One small spring serves two jobs in a toy robot: it holds each shoulder in steps against 0.018 N·m, and in pairs it forms each wheel's clutch, which must hold 0.14 N·m and slip before 0.27. It presses on wheels with 90 degree notches, in the shoulder 0.85 mm deep at 7.8 mm radius and in the clutch 0.65 mm deep at 11 mm radius; its back lies 9.7 mm and 13 mm from those axes, in seats that take a piece 26.1 mm long, 3.7 mm wide and 1.4 mm thick and support it from 11 and 11.5 mm either side of its middle. It stays loaded for years at room temperature, and 600,000 are needed a year.

Supported at both ends and pressed in the middle, a plain beam is the simplest spring for these seats. It is 26 mm long, 1.3 mm thick and 3.5 mm wide, with a nose that has 45 degree flanks to fit the notches. The mould's draft thins it to 1.21 mm across its width, so it averages 1.26 mm.

In acetal, on a 22 mm span, it gives 48 × 2,700 × 0.58/22³ = 7.1 N per mm. The shoulder lifts the nose by about 0.9 mm, so it presses with 6.4 N; at a 7.4 mm radius on 45 degree flanks that is 0.047 N·m even without friction, 2.6 times the load. The stress beside the nose is about 33 N/mm², and only at the moment of the click.

At rest the nose is preloaded by 0.2 mm in the shoulder and 0.3 in the clutch. That takes up play without much creep. Two leaves in the clutch should slip near 0.19 N·m, which depends on friction and must be tested. Injection moulding from one end lets the melt flow along the beam.

The part in build123d (millimetres):

```python
"""Detent leaf. A beam on two supports whose nose is drawn into a notch by its preload, in the shoulders and in the wheels' clutches."""

from build123d import *

LEAST_DRAFT = 0.7
LEAF_X = (24.4, 27.9)
LEAF_T = 1.3
LEAF_HALF = 13
LEAF_NOSE = 2.95


def both_sides(points):
    """Half an outline, followed by its mirror image."""
    return [*points, *((-u, v) for u, v in reversed(points) if u)]


with BuildPart() as leaf:
    with BuildSketch():
        Polygon(*both_sides([(LEAF_HALF, 0), (LEAF_HALF, LEAF_T), (LEAF_NOSE - LEAF_T, LEAF_T), (0.15, LEAF_NOSE - 0.15)]), align=None)
    extrude(amount=LEAF_X[1] - LEAF_X[0], taper=LEAST_DRAFT)

result = leaf.part
```
